A motor turns a floor robot's sweeping roller through three spur stages. This part carries motor and gears on the roller's deck. Datum: the roller's axis; z = 0 at the deck's mounting faces, positive outward; x toward the motor.

- Motor at x 37.8, below z 0: boss 10 mm across and 2 high, two M2.5 threads 16 apart across x.
- Gears turn on steel pins 2 × 16 mm at x 25.2 and 12.6. They start at z 2.6 and 6.9 and reach 8.9 mm out.
- Output: a bronze bush 6 × 10 × 6 mm, from z -1.5.
- Deck: a 14 mm hole round the output; posts for 2.9 mm screws at (18.4, -19.8) and (13.5, 22.2).
- A lid closes the case at z 15.9 and holds the pins' outer ends: at x 25.2 from z 14.2, at x 12.6 from z 15.8, in a slot with 0.15 mm play each way along x.
- Peak output 0.13 N m; pitch radius of the driven gears 8.4 mm.
- Motor face up to 90 °C; hair and dust outside.
- 50,000 a year.

At 90 °C plain ABS would soften under the motor's screws, so I use nylon with 30 % glass. The case is one open tub with 1.8 mm walls and 1° of draft, drawn tight round the gears and the two deck screws. All axes come from the same moulding, which keeps the gear centres true.

Each pin is pressed into a blind seat of 1.98 mm, on a boss that ends 0.2 mm under its gear. The lid holds the outer ends and shares the load. The second pin bears 130/8.4 + 65/8.4 = 23 N: 15.5 N at z 13.2 and 7.7 N at z 8.8. Between seats centred at z 2.15 and 16.3, the case's share is (15.5 × 3.1 + 7.7 × 7.5)/14.15 = 7.5 N on a seat that grips over 2.7 mm, 1.4 MPa. That is across x. Along x the lid's slot gives way, and the case's seat alone holds the pin against the push of the 20° teeth, 5.6 N at z 13.2 one way and 2.8 N at z 8.8 the other: 5.6 × 11.05 - 2.8 × 6.65 = 43 N mm, or 6 × 43/(2 × 2.7²) = 18 MPa at the seat's ends, and the one to watch in this case. The first bears half as much, 7.7 N at z 8.8 and 3.9 N at z 4.5, but its gear sits so low that its seat grips over only 1.3 mm: (7.7 × 6.7 + 3.9 × 11)/14.05 = 6.7 N, 2.6 MPa. The lid's seat on the second pin bears 16 N over 1 mm, 8 MPa.

The bush goes in from inside against a lip, in a boss that enters the deck's 14 mm hole. The motor centres in a 10.1 mm hole. Three bosses take the lid's screws.

The model, in OpenSCAD:

```openscad
// Drive case.

$fn = 96;
eps = 0.01;

DRAFT = 0.6;
LEAST_DRAFT = 0.55;
CASE_DRAFT = 1;
CLEAR = 3.2;
SMALL_BOSS_D = 5;
SMALL_PILOT = 1.75;
// a moulded seat grips on a land without draft
PRESS = 0.04;
LAND = 2.7;
LEAD_IN = 0.3;
PIN_SEAT = 1.98;
PIN_FLOOR = 0.8;
CASE_WALL = 1.8;
PINION_TEETH = 12;
ROLLER_STAGE = [0.7, 24];
ROLLER_AT = [-10, 20];
DRIVE_DEPTH = 15.9;
DRIVE_TURN = 47;
DRIVE_SCREWS = [[17, 20], [-17, 45]];
MOTOR_385 = [27.7, 37.8, 2.3, 12, 10, 2, 16, 2.5, 5];
MOTOR_GRIP = 2.1;  // wall under a screw's head: it may enter the can by 3 at most
DRIVE_LID_SCREWS = [[6.1, -13.9], [29, 13.6], [3, 12]];

function swung(p, angle) = [
    p[0] * cos(angle) - p[1] * sin(angle),
    p[0] * sin(angle) + p[1] * cos(angle)
];

function centre_distance(stage) = stage[0] * (stage[1] + PINION_TEETH) / 2;

pitch = centre_distance(ROLLER_STAGE);
motor = [3 * pitch, 0];
first = [2 * pitch, 0];
second = [pitch, 0];
output = [0, 0];

drive_mounts = [for (p = DRIVE_SCREWS) swung(p - ROLLER_AT, -DRIVE_TURN)];
drive_circles = [[output, 9.9], [drive_mounts[0], 3.6], [motor, 11.6], [drive_mounts[1], 3.6]];
motor_screws = [for (side = [1, -1]) motor + [0, side * MOTOR_385[6] / 2]];

// A round of diameter d at start that narrows towards end, lengthened by before and after.
module taper(d, start, end, draft, before = eps, after = 0) {
    way = sign(end - start);
    a = start - way * before;
    b = end + way * after;
    ra = d / 2 + before * tan(draft);
    rb = d / 2 - (abs(end - start) + after) * tan(draft);
    translate([0, 0, min(a, b)])
        cylinder(h = abs(b - a), r1 = way > 0 ? ra : rb, r2 = way > 0 ? rb : ra);
}

module boss(points, d, root, end, draft = DRAFT) {
    for (at = points) translate(at) taper(d, root, end, draft);
}

module bore(points, d, mouth, bottom, draft = 0, after = eps) {
    for (at = points) translate(at) taper(d, mouth, bottom, draft, after = after);
}

module pilots(points, d, mouth, bottom) {
    bore(points, d, mouth, bottom, LEAST_DRAFT, after = 0);
}

// A bore that leads in, by a chamfer and its draft, to its land.
module seat(at, d, mouth, bottom) {
    throat = mouth - LEAD_IN;
    land = bottom + min(LAND, throat - bottom);
    wide = d / 2 + (throat - land) * tan(CASE_DRAFT);
    translate(at) rotate_extrude() polygon([
        [0, bottom],
        [d / 2, bottom],
        [d / 2, land],
        if (throat - land > 0.01) [wide, throat],
        [wide + LEAD_IN / 2, mouth],
        [wide + LEAD_IN / 2, mouth + eps],
        [0, mouth + eps]
    ]);
}

// A band drawn tight round the gears, full size at the rim and narrowing down to the floor.
module band(grow, bottom, top) {
    hull() for (c = drive_circles)
        translate([c[0][0], c[0][1], bottom])
            cylinder(
                h = top - bottom,
                r1 = c[1] + grow - (DRIVE_DEPTH - bottom) * tan(CASE_DRAFT),
                r2 = c[1] + grow + (top - DRIVE_DEPTH) * tan(CASE_DRAFT)
            );
}

// A drafted tub round the gears, with bosses for the lid's screws.
module tub() {
    difference() {
        band(CASE_WALL, 0, DRIVE_DEPTH);
        difference() {
            band(0, CASE_WALL, DRIVE_DEPTH + eps);
            for (at = DRIVE_LID_SCREWS) translate(at)
                taper(SMALL_BOSS_D, DRIVE_DEPTH, CASE_WALL, -CASE_DRAFT, before = 2 * eps, after = eps);
        }
    }
}

// Seats for the pins: centre, height
pin_seats = [[first, 2.4], [second, 6.7]];

// A sintered bush is pressed in from inside, down to a lip.
bush_d = 10;
bush_z0 = -1.5;
bush_z1 = 4.5;

module drive_case() {
    difference() {
        union() {
            tub();
            for (s = pin_seats) boss([s[0]], 4.4, CASE_WALL, s[1]);
            boss([output], bush_d + 3.6, 1, bush_z0 - 1);
            boss([output], bush_d + 3.6, 1, bush_z1);
            boss(motor_screws, 2 * MOTOR_385[7] + 0.2, CASE_WALL, MOTOR_GRIP, 0);
        }
        pilots(DRIVE_LID_SCREWS, SMALL_PILOT, DRIVE_DEPTH, DRIVE_DEPTH - 6);
        for (s = pin_seats) seat(s[0], PIN_SEAT, s[1], PIN_FLOOR);

        seat(output, bush_d - PRESS, bush_z1, bush_z0);
        bore([output], bush_d - 3, bush_z0, bush_z0 - 1, 5);

        bore([motor], MOTOR_385[4] + 0.1, 0, CASE_WALL);
        bore(motor_screws, MOTOR_385[7] + 0.3, 0, MOTOR_GRIP);

        bore(drive_mounts, CLEAR, 0, CASE_WALL);
    }
}

drive_case();
```
